Twelve of these windings side by side, at a pitch of 38 mm, drive an ironless linear motor between two rows of magnets with a pole pitch of 28.5 mm. The magnets leave a gap of 9 mm, in which a film of 0.1 mm covers each face of the winding, and reach from 3 to 73 mm below the motor's head, with the track's foot at 81 mm; the head takes the winding in a groove 7.5 mm wide and up to 9 mm deep, and a board whose top lies 20 mm above the head's lower face has 1 mm solder holes 5 mm to each side of the winding's middle. Each winding carries 2.4 A continuously and 8 A at its peak, when it gives 61 N, is cast in resin afterwards, and is needed 600 times a year.

Thrust comes from copper that stands upright in the field, so the winding is a tall flat ring that fills the gap as far as is safe. It is wound from 0.8 mm copper wire.

At 7.5 mm thick, or 7.7 mm with its film, it leaves 0.65 mm of air a side. It is 36 mm wide, which keeps 2 mm from its neighbours for resin. The eye is 8 mm wide and leaves legs of 14 mm. A narrower eye would bring both legs closer to the same pole, where their forces oppose each other.

The ring is 84 mm high and its eye 56 mm. The eye lies 5 to 61 mm below the head, so the straight legs are wholly between the magnets. The upper crown rises 9 mm into the groove, where it can give off heat.

A leg's 14 x 7.5 = 105 mm² holds 130 turns, 62% of it copper. At 2.4 A the wire carries 4.8 A/mm². Both ends stand up 10 mm apart and reach the board's top.

The part in FreeCAD (millimetres):

```python
"""X coil. The origin is the middle of the winding, z is up, and the head's lower face lies at z = 33."""

import FreeCAD as App
import Part
from FreeCAD import Vector

X_MOTOR = dict(coil=(36, 7.5, 84), eye=8, wire=0.8, board=19.2)
COIL_TOP = 9
PHASE_BOARD_T = 0.8
COIL_LEADS = (-5, 5)


def rounded(w, t, h, r):
    """Centred block with its four edges along y rounded."""
    block = Part.makeBox(w, t, h, Vector(-w / 2, -t / 2, -h / 2))
    return block.makeFillet(r, [e for e in block.Edges if e.BoundBox.YLength > t / 2])


motor = X_MOTOR

(w, t, h), eye = motor["coil"], motor["eye"]
coil = rounded(w, t, h, (w - eye) / 2 + 2)
coil = coil.cut(rounded(eye, t, h - w + eye, 2))

lead_length = 2 + motor["board"] + PHASE_BOARD_T - COIL_TOP
leads = [Part.makeCylinder(motor["wire"] / 2, lead_length, Vector(x, 0, h / 2 - 2)) for x in COIL_LEADS]

result = coil.multiFuse(leads).removeSplitter()
Part.show(result)
```
